We need a cover that cools a video transmitter board inside a quadcopter. The datum is the centre of the board's underside, y along its length, z up.

The board is 24.6 × 30.6 × 1 mm, with 3 mm corners. M2 screws come up through it on a 20 mm square and stand 3 mm above its top face. Its amplifier, 9 × 14 mm at the centre, has its top at z = 3.4 and gives off 5.6 W. A 1 mm gap pad of 6 W/mK goes on it and should be squeezed by a fifth. Low components lie around the amplifier. At both ends in y sit sockets, up to 8 mm wide and reaching z = 3.95, which must stay open for plugs.

A receiver, 11 × 18 mm, will be taped on top. Propeller wash passes through the bay. Grams matter. 2,000 a year.

Heat has to cross from a small amplifier to moving air, so I use 6061-T6 aluminium. Pockets on one side and grooves on the other suit milling, and 2,000 a year need no casting tool.

A channel 10 mm wide and 4.2 mm high runs the full length. It clears the sockets at both ends and leaves 0.8 mm over the amplifier, just what the squeezed pad fills. The pad's rise is 5.6 × 0.0008 / (6 × 0.009 × 0.014) = 6 K.

The board drops into a pocket 1 mm deep with 0.2 mm of play all round, inside a 27 × 33 mm outline. A wider bay, 2.8 mm high, clears the low components. Four M2 threads take the screws. The metal there is 3.4 mm thick, so the 3 mm tips stay inside.

Only the middle 15 mm rises to 6.4 mm. The sides stop at 4.4 mm to save mass. Eight cross grooves, 0.8 mm deep, add surface and still leave a flat top for the receiver's tape.

The model, in CadQuery:

```python
"""Heat sink."""

import cadquery as cq

VTX_PITCH = 20
CORNERS = [(1, -1), (-1, -1), (-1, 1), (1, 1)]  # signs of x and y at the four corners
SINK_W, SINK_L, SINK_CORNER, SINK_LEDGE, SINK_H, SINK_BACK_W, SINK_BEVEL = 27, 33, 2, 4.4, 6.4, 15, 1
VTX_W = 24.6
VTX_L = 30.6
VTX_T = 1
VTX_R = 3
VTX_PLAY = 0.2
CHANNEL_W, CHANNEL_H, BAY, BAY_H = 10, 4.2, (23, 15), 2.8
FIN_PITCH, FIN_GAP, FIN_DEPTH, FIN_COUNT = 3.5, 2, 0.8, 8
VENT_D, VENT_Y, NOTCH_Y, NOTCH_W, NOTCH_H = 1.5, (6.5, 13.5), 4, 3, 1.8
UP = (True, True, False)


def pair(x, y):
    return [(x, y), (-x, y)]


def square(pitch, y=0):
    return [(a * pitch / 2, y + b * pitch / 2) for a, b in CORNERS]


VENTS = [(a * VTX_PITCH / 2, b * y) for a, b in CORNERS for y in VENT_Y]


def rounded_box(width, length, height, radius):
    return cq.Workplane().box(width, length, height, centered=UP).edges("|Z").fillet(radius)


bevels = (
    cq.Workplane("XZ")
    .pushPoints(pair(SINK_W / 2, SINK_LEDGE))
    .polygon(4, 2 * SINK_BEVEL)
    .extrude(SINK_L / 2, both=True)
)
fin_gaps = (
    cq.Workplane(origin=(0, 0, SINK_H))
    .rarray(SINK_W, FIN_PITCH, 1, FIN_COUNT)
    .rect(SINK_W, FIN_GAP)
    .extrude(-FIN_DEPTH)
)
notches = (
    cq.Workplane()
    .pushPoints([(0, NOTCH_Y), (0, -NOTCH_Y)])
    .rect(SINK_W, NOTCH_W)
    .extrude(NOTCH_H)
)
screw_holes = cq.Workplane().pushPoints(square(VTX_PITCH)).circle(1).extrude(SINK_H)  # M2
vents = cq.Workplane().pushPoints(VENTS).circle(VENT_D / 2).extrude(SINK_H)

sink = (
    cq.Workplane()
    .box(SINK_W, SINK_L, SINK_LEDGE, centered=UP)
    .edges("|Z")
    .chamfer(SINK_CORNER)
    .cut(bevels)
    .union(cq.Workplane().box(SINK_BACK_W, SINK_L, SINK_H, centered=UP))
    .cut(fin_gaps)
    .cut(rounded_box(VTX_W + 2 * VTX_PLAY, VTX_L + 2 * VTX_PLAY, VTX_T, VTX_R))
    .cut(rounded_box(*BAY, BAY_H, 2))
    .cut(cq.Workplane().box(CHANNEL_W, SINK_L, CHANNEL_H, centered=UP))
    .cut(notches)
    .cut(screw_holes)
    .cut(vents)
)

result = sink
```
